A small off-road wheel is split at its mid-plane so that a stiff 145/70-6 tubeless tyre can be fitted by hand. Design the outer half.

From the mid-plane, the tyre's bead heel sits at 53 mm, on an ETRTO code 6 seat of 151.6 mm diameter with 5° of taper. The other half is its mirror image, but without the valve hole. Four M6 screws join the halves, and a 130 × 5 mm O-ring between them must be squeezed to 4 mm.

The wheel centres on a 42 mm hub and is held by four M10 studs on a 101.6 mm circle. A TR412 snap-in valve needs an 11.5 mm hole and must be reached from outside.

One wheel may carry 950 N, with 760 N sideways at the tread, 177 mm from the axis. The tyre runs soft, at about 0.4 bar, in mud and water. We use 300 a year.

At 300 a year a press die is hard to justify, so the half is spun from a round blank of 2 mm DC01 over a chuck. The chuck comes apart in segments, because the half is 0.9 mm a side wider inside the hump than at the bead's toe, and would trap a solid one. Mild drawing steel takes the bends, and every profile corner has a 4 mm inside radius. The holes are drilled in a jig afterwards, and the rim is powder coated.

The disc lies flat on its mirror half near the hub. From 61.5 mm radius it steps outward by 2 mm. Two such steps leave the 4 mm gap that squeezes the O-ring by a fifth, with no machined groove.

Because the tyre runs soft, a hump inboard of the seat keeps a side-loaded bead from slipping into the well.

The M6 holes share the stud circle, halfway between the studs. The valve sits in the barrel 19 mm from the mid-plane and points toward the axle inside the open dish, where it is sheltered. Its 24 mm stem ends 27 mm from the hub, too close for a straight air chuck, so an angled valve extension turns its mouth outward, where it can be reached. The 42.5 mm bore centres on the hub.

Even at 0.4 bar the tyre pushes the halves apart with about 1.2 kN, and the M6 screws that hold them sit among the wheel nuts, where they could be undone by mistake with the tyre still full. So a yellow label of laminated polyester is stuck in the dish after coating: let all the air out before undoing the M6 screws or their nuts. It is a flat ring of 46 mm bore and 74 mm outside diameter, which lies on the disc round the hub, clear of the wheel nuts and their socket.

The model, in FreeCAD:

```python
"""Outer rim."""

import math
import FreeCAD as App
import Part
from FreeCAD import Vector

BEAD_R, BEAD_HEEL, BEAD_TOE, BEAD_TAPER = 151.6 / 2, 53, 41, 5  # ETRTO rim code 6
RIM_T, RIM_BEND, RIM_BARREL_R, HUMP_Z, HUMP_W = 2, 4, 74.2, 36, 12  # the hump rises to the bead's diameter
JOGGLE_R = 61.5
JOGGLE_H = 2
JOGGLE_SLOPE = 35
RIM_FLANGE = ((84, 57), (88, 63))
STUD_CIRCLE, STUD_HOLE = 101.6, 10.5  # 4 x 4 inch wheel pattern
VALVE_Z, VALVE_HOLE, VALVE_TURN = 19, 11.5, 22.5  # TR412 valve hole
HUB_D = 42
RIM_BORE = HUB_D + 0.5
CLEAR = {3: 3.4, 4: 4.5, 5: 5.5, 6: 6.6, 8: 9, 10: 11}


def polar(r, angle):
    return (r * math.cos(math.radians(angle)), r * math.sin(math.radians(angle)))


def bolt_circle(d, start=45, count=4):
    return [polar(d / 2, start + 360 * k / count) for k in range(count)]


def seat_radius(z):
    """Of the tapered bead seat, on the tyre's side."""
    return BEAD_R - (BEAD_HEEL - z) * math.tan(math.radians(BEAD_TAPER))


def offset_right(points, distance):
    """The corners of a line in the XZ plane, moved to its right-hand side."""
    normals = []
    for p, q in zip(points, points[1:]):
        d = (q - p).normalize()
        normals.append(Vector(d.z, 0, -d.x))
    return [p + (a + b) * (distance / (1 + a.dot(b)))
            for p, a, b in zip(points, normals[:1] + normals, normals + normals[-1:])]


def rounded_wire(points, radii):
    """A polyline with a radius at each inner corner, 0 for a sharp one."""
    edges = []
    start = points[0]
    for before, p, after, r in zip(points, points[1:], points[2:], radii):
        if r == 0:
            edges.append(Part.LineSegment(start, p).toShape())
            start = p
            continue
        u, v = (before - p).normalize(), (after - p).normalize()
        half = u.getAngle(v) / 2
        reach = r / math.tan(half)
        middle = p + (u + v).normalize() * (r / math.sin(half) - r)
        edges.append(Part.LineSegment(start, p + u * reach).toShape())
        edges.append(Part.Arc(p + u * reach, middle, p + v * reach).toShape())
        start = p + v * reach
    edges.append(Part.LineSegment(start, points[-1]).toShape())
    return Part.Wire(edges)


def rim_profile():
    """The section of a rim half, in radius and height: disc, joggle, barrel, hump, bead seat and flange."""
    t, barrel, raised = RIM_T, RIM_BARREL_R - RIM_T, RIM_T + JOGGLE_H
    hollow, crown = RIM_BEND, RIM_BEND + RIM_T
    corners = [(RIM_BORE / 2, t), (JOGGLE_R, t), (JOGGLE_R + JOGGLE_H / math.tan(math.radians(JOGGLE_SLOPE)), raised), (barrel, raised),
               (barrel, BEAD_TOE - HUMP_W), (BEAD_R - t, HUMP_Z), (seat_radius(BEAD_TOE) - t, BEAD_TOE), (seat_radius(BEAD_HEEL + t) - t, BEAD_HEEL + t), *RIM_FLANGE]
    radii = [hollow, crown, hollow, crown, hollow, crown, crown, hollow]
    dished = [Vector(x, 0, z) for x, z in corners]
    # A bend that is hollow on one side of the sheet is a crown on the other
    other = offset_right(dished, t)
    other_radii = [hollow + crown - r for r in radii]
    return Part.Face(rounded_wire(dished + other[::-1] + dished[:1],
                                  radii + [0, 0] + other_radii[::-1] + [0]))


valve = True

rim = rim_profile().revolve(Vector(0, 0, 0), Vector(0, 0, 1), 360)
holes = [Part.makeCylinder(STUD_HOLE / 2, 3 * RIM_T, Vector(x, y, -RIM_T))
         for x, y in bolt_circle(STUD_CIRCLE, 0)]
holes += [Part.makeCylinder(CLEAR[6] / 2, 3 * RIM_T, Vector(x, y, -RIM_T))
          for x, y in bolt_circle(STUD_CIRCLE)]
if valve:
    x, y = polar(RIM_BARREL_R - 2.5 * RIM_T, VALVE_TURN)
    holes.append(Part.makeCylinder(VALVE_HOLE / 2, 3 * RIM_T, Vector(x, y, VALVE_Z), Vector(x, y, 0)))
rim = rim.cut(holes)

# After coating, the warning label, a ring of 46 x 74 mm, is stuck round the bore in the dish
result = rim
Part.show(result)
```
